Two control cabinets, one above the other, hang behind the steel lift column of a palletiser. This part joins the lower cabinet to the column.

- Column: flat back 160 mm wide between its bends, 176 mm overall. The part becomes a permanent piece of it.
- Cabinet: flat back with four M6 nuts inside, 108 mm either side of the centre line and 110 mm above and below the part's middle. The screws are driven from the column's front side.
- Keep free: two cable grommets in the column's back, 58 mm across, centred 295 mm above and 355 mm below the part's middle.
- Load: both cabinets, up to 47 kg, with their centre of mass 110 mm behind the column.
- Indoors, dusty; 300 a year.

The screws lie 20 mm outside the column's sides, so the part has to spread beyond them. A flat plate does that: 4 mm S235, 248 x 380 mm, cut by laser, welded to the column's back and coated with it. No bend is needed.

The weight gives 47 x 9.81 x 0.11 = 51 N m. Over 220 mm of height that is 230 N on the upper pair of screws, or 115 N each. From screw to the edge of the column's flat is 28 mm, so the plate bends with 3.2 N m. A strip 60 mm wide and 4 mm thick sees 20 MPa.

The middle carries little, so a window of 130 x 320 mm saves 1.3 kg. Its long edges lie on the column's flat, where they can be welded too. The four holes are 6.6 mm, and the plate ends well short of both grommets.

The model, in CadQuery:

```python
"""Cabinet plate. The column's back is at x = 0, with its front toward +x; z counts from the floor, so the part's middle is at z = 875."""

import cadquery as cq

CAB_BACK = -4
CLEAR = {3: 3.4, 4: 4.5, 5: 5.5, 6: 6.6, 8: 9, 10: 11}
SIDES = (-1, 1)

CABINET_SCREWS = [(side * 108, z) for z in (765, 985) for side in SIDES]


def slab(w, h, corner, length):
    """A rounded rectangle, extruded outward from the plate's back."""
    return (
        cq.Workplane("YZ", origin=(CAB_BACK, 0, 875))
        .rect(w, h)
        .extrude(length)
        .edges("|X")
        .fillet(corner)
    )


holes = (
    cq.Workplane("YZ", origin=(CAB_BACK, 0, 0))
    .pushPoints(CABINET_SCREWS)
    .circle(CLEAR[6] / 2)
    .extrude(-CAB_BACK)
)

plate = slab(248, 380, 8, -CAB_BACK).cut(slab(130, 320, 12, -CAB_BACK)).cut(holes)

result = plate
```
